Each robot has four pivot ends to close, so 2,400 covers a year are needed.

- Job: keep carton dust and splashes off the pivot's locknut and bearing, and the grease in.
- Seat: a machined bore of 84 mm, 14 mm deep, in a flat face at least 102 mm across.
- Inside: a locknut up to 70 mm across. At the worst pivot the shaft's end stands 3 mm out of the face.
- The part must come off when the nut is reset, which is seldom.
- It carries no load, but is in plain view on a painted machine.

The cover needs a tight fit but no strength, so I turn it from 6061-T6 bar and paint it. A press fit saves screws and their tapped holes at 2,400 places a year.

The skirt is 84.1 mm across for the 84 mm bore, so 0.1 mm tight, and reaches 9 mm in. It is only 3 mm thick, so it yields a little and goes in without great force; a 0.8 mm chamfer starts it. Inside it measures 78 mm, which leaves 4 mm round the largest nut.

A brim 98 mm across rests on the face and sets the depth. It stays within the 102 mm face. The cap rises 7 mm and is hollowed to 4 mm above the face, which clears the protruding shaft by 1 mm. A 2 mm chamfer softens the outer edge.

The cap must come off unharmed when the nut is reset, and a brim that lies flat on the face right to its edge gives a lever no hold. So the brim's lower edge has a step 2 mm high and 3 mm deep, turned all round, and two screwdrivers can lift the cap from opposite sides. The brim still rests on the face out to 92 mm across.

The model, in build123d:

```python
"""Fork cap."""

import math
from build123d import *

TIGHT = 0.05  # half the cap's interference on the diameter
CAP_SEAT = (84, 14)  # takes the locknut's socket
LEVER_STEP = (3, 2)  # depth and height of the step under the brim's edge, where two screwdrivers lift the cap


def corner_arc(before, p, after):
    """Start, middle and end of the arc that rounds the corner p."""
    at = Vector(*p[:2])
    if len(p) < 3 or not p[2]:
        return [at]
    a, b = ((Vector(*q[:2]) - at).normalized() for q in (before, after))
    half = math.radians(a.get_angle(b)) / 2
    return [at + a * (p[2] / math.tan(half)), at + (a + b).normalized() * (p[2] / math.sin(half) - p[2]), at + b * (p[2] / math.tan(half))]


def outline(points):
    """A face through corners (x, y) or (x, y, radius)."""
    if sum(a[0] * b[1] - a[1] * b[0] for a, b in zip(points, [*points[1:], points[0]])) < 0:
        points = points[::-1]
    arcs = [corner_arc(*three) for three in zip([points[-1], *points], points, [*points[1:], points[0]])]
    edges = []
    for arc, following in zip(arcs, [*arcs[1:], arcs[0]]):
        edges += [Edge.make_three_point_arc(*arc)] if len(arc) > 1 else []
        edges.append(Edge.make_line(arc[-1], following[0]))
    return Face(Wire(edges))


def broken(profile):
    """A profile of (r, z) or (r, z, chamfer), with its chamfers worked in."""
    points = []
    for before, p, after in zip([profile[-1], *profile], profile, [*profile[1:], profile[0]]):
        if len(p) < 3:
            points.append(p)
            continue
        for q in (before, after):
            share = p[2] / math.dist(p[:2], q[:2])
            points.append((p[0] + (q[0] - p[0]) * share, p[1] + (q[1] - p[1]) * share))
    return points


def revolved(profile):
    """A body about z; a third number rounds a corner."""
    with BuildPart() as part:
        revolve(Plane.XZ * outline(profile), Axis.Z)
    return part.part


def cap(seat, depth, brim, height):
    """A pivot's cap: its brim lies on z = 0, its skirt is pressed into the bore."""
    r, rest = (seat + 2 * TIGHT) / 2, brim / 2 - LEVER_STEP[0]
    return [(0, height - 3), (r - 3, height - 3), (r - 3, -depth), (r, -depth, 0.8), (r, 0), (rest, 0), (rest, LEVER_STEP[1]), (brim / 2, LEVER_STEP[1]), (brim / 2, height, 2), (0, height)]


FORK_CAP = cap(CAP_SEAT[0], 9, 98, 7)
profile = FORK_CAP

result = revolved(broken(profile))
```
